An instrument hangs and swings inside a square cage of four posts. A rail on each side ties two posts together and stops the swing.

- The posts are round, 25 mm in diameter, with centres 340 mm apart. Rails are welded between them at one height.
- The instrument's plastic case, 172 mm in diameter, comes to rest against the rail, so there must be no sharp edge along the middle.
- The rail may stand at most 15 mm inward of the line through the post centres.
- Up to 45 mm of height is free at each post.
- People also hold the frame here: allow 250 N sideways at mid-length.
- Sea water for nine months at a time. Any hollow must drain on deck, where the frame leans 17° and two of the four rails slope with it.
- Forty are needed a year.

Round tube gives the case a smooth stop and the hand a good grip. I use 316L, which suits welding, 25 × 2 mm, so the rail stands 12.5 mm inward of the post line.

A round end against a round post would need coping. Instead both ends are pressed shut over 8 mm, giving an upright flat about 38 mm high and 4 mm thick. It touches the post along one straight line that is easy to weld, and a plain 315 mm length fits between the posts. A 30 mm taper leads from the flat to the round.

The flat is also the weakest section for a sideways push. With fixed ends, 250 N × 315 mm / 8 = 9.8 N m; on about 101 mm³ that is 97 MPa, or 57% of the 170 MPa that 316L has at least as its proof strength.

Since the ends are closed, two 5 mm holes drain the tube, in the underside of the taper, 18 mm from each end. Inside, the pressed ends reach 6.6 mm lower than the round bore, so holes in the round part, 60 mm from each end, would leave about 20 mm of water at the low end of the two rails that slope on deck. In the taper they leave no more than a drop. Still nearer the end the drill would cut into the side walls: the inside is 7.1 mm wide at 18 mm, but only 5.1 mm at 15 mm.

CAD program (FreeCAD, mm):

```python
"""Rail. Tube along X, with both ends pressed shut and upright."""

from math import pi
import FreeCAD as App
import Part
from FreeCAD import Vector

POST_PITCH = 340
TUBE_D = 25
TUBE_WALL = 2
DRAIN_D = 5  # drains in the rail's underside
RAIL_FLAT = 8
RAIL_DRAIN_AT = 18  # from each end: low in the taper, where the inside is still wider than the drill
RAIL_L = POST_PITCH - TUBE_D


def slot_edges(x, height, width):
    """Outline of an upright slot, square to X."""
    r = width / 2
    s = height / 2 - r
    a, b = Vector(x, r, -s), Vector(x, r, s)
    c, d = Vector(x, -r, s), Vector(x, -r, -s)
    return [
        Part.LineSegment(a, b).toShape(),
        Part.Arc(b, Vector(x, 0, s + r), c).toShape(),
        Part.LineSegment(c, d).toShape(),
        Part.Arc(d, Vector(x, 0, -s - r), a).toShape(),
    ]


def slot_face(edges):
    return Part.Face(Part.Wire(edges))


def ruled_solid(start, finish):
    """Solid between two slots, ruled edge to edge."""
    faces = [Part.makeRuledSurface(e1, e2) for e1, e2 in zip(start, finish)]
    faces += [slot_face(start), slot_face(finish)]
    return Part.makeSolid(Part.makeShell(faces))


wide, taper, end = pi * (TUBE_D - TUBE_WALL) / 2 + TUBE_WALL, 1.2 * TUBE_D, RAIL_L / 2
along_x = App.Placement(Vector(0, 0, 0), App.Rotation(Vector(1, 1, 1), 120))

solids = []
for wall in (0, TUBE_WALL):
    tube = Part.makeCylinder(TUBE_D / 2 - wall, end - RAIL_FLAT - taper)
    tube.Placement = along_x
    press = ruled_solid(
        slot_edges(end - RAIL_FLAT - taper, TUBE_D - 2 * wall + 0.02, TUBE_D - 2 * wall),
        slot_edges(end - RAIL_FLAT, wide - 2 * wall, max(2 * (TUBE_WALL - wall), 0.2)),
    )
    solids.append((tube, press))

(outer_tube, outer_press), (inner_tube, inner_press) = solids
rail = outer_tube.fuse(outer_press).removeSplitter()
rail = rail.cut(inner_tube).cut(inner_press)

flat = slot_face(slot_edges(end - RAIL_FLAT, wide, 2 * TUBE_WALL)).extrude(Vector(RAIL_FLAT, 0, 0))
rail = rail.fuse(flat).removeSplitter()

drain = Part.makeCylinder(DRAIN_D / 2, TUBE_D, Vector(end - RAIL_DRAIN_AT, 0, -TUBE_D))
rail = rail.cut(drain)

rail = rail.fuse(rail.mirror(Vector(0, 0, 0), Vector(1, 0, 0))).removeSplitter()

result = rail
Part.show(result)
```
